Please close the underside of a hand-held switch box. The box is 150 × 80 mm outside, with 7 mm corners and 2.4 mm walls, and is open below. Four posts, 11 mm across, stand inside at 68 mm lengthwise and 33 mm crosswise from the middle, each with a pilot hole for a 3 mm wood screw.

A flat 16-core ribbon, 1.2 mm thick, leaves through a notch 1 mm deep in the middle of one short rim. Your part has to pinch it there, so that a tug doesn't reach the plug inside. The operator holds the box in the palm for long spells and sometimes sets it on the floor. The fitter opens it for repairs. We build ten a year.

A flat plate closes the box and does some of the pinching too. The ribbon stands 0.2 mm proud of its notch, so when the screws draw the plate against the rim, it is squeezed by that much at most. The squeeze falls midway between two screws 66 mm apart, so the plate needs some stiffness; I make it 3 mm thick.

That is not enough. A 30 mm wide strip of the plate, at 2000 MPa, bows by 0.2 mm under 5 N, or under 18 N with its ends held fast. With friction of 0.3 on both faces, the ribbon slips at a tug of 3 to 11 N, and a snagged one can easily see 50 N. So the plate has two more countersunk holes like the others, 66 mm from the middle toward the notch and 14 mm to each side. Through them, 3 × 12 mm wood screws draw a bar of 36 × 8 mm, 10 mm thick, down on the ribbon just inside the rim. To hold 50 N at the same friction, the bar must press with 83 N, or 42 N a screw, which such screws bear easily in PETG.

The bar is a piece of its own. I ask the box's designer to print it in PETG, with two 2.4 mm pilot holes right through, 28 mm apart. The fitter clamps the ribbon to the plate before closing the box, and leaves 40 mm of ribbon between bar and plug, folded over the bar. With that much spare, the plate can be lifted aside for repairs without pulling on the plug.

It is 150 × 80 mm with 7 mm corners, flush with the box all round. Four 3.4 mm holes match the posts. They are countersunk to 6.2 mm on the outside, so no screw head touches the palm or the floor. A square outer edge would dig into the palm, so the plate has a 1 mm chamfer there all round.

PETG is tough enough for a dropped remote. The plate is printed lying flat with its countersinks up, so it needs no support.

The model of the plate, in CadQuery:

```python
"""Remote base."""

import cadquery as cq

M3_CLEAR = 3.4
WOOD_COUNTERSINK = 6
REMOTE_L = 150
REMOTE_W = 80
REMOTE_BASE_T = 3
REMOTE_SCREWS = [(x, y) for x in (-68, 68) for y in (-33, 33)]
BAR_SCREWS = [(-66, y) for y in (-14, 14)]  # draw a bar down on the ribbon, beside its notch


def make_remote_base():
    return (
        cq.Workplane("XY")
        .box(REMOTE_L, REMOTE_W, REMOTE_BASE_T, centered=(True, True, False))
        .edges("|Z")
        .fillet(7)
        .faces("<Z")
        .edges()
        .chamfer(1)  # the outer edge, which lies in the palm
        .faces("<Z")
        .workplane(origin=(0, 0, 0))
        .pushPoints(REMOTE_SCREWS + BAR_SCREWS)
        .cskHole(M3_CLEAR, WOOD_COUNTERSINK + 0.2, 90)
    )


result = make_remote_base()
```
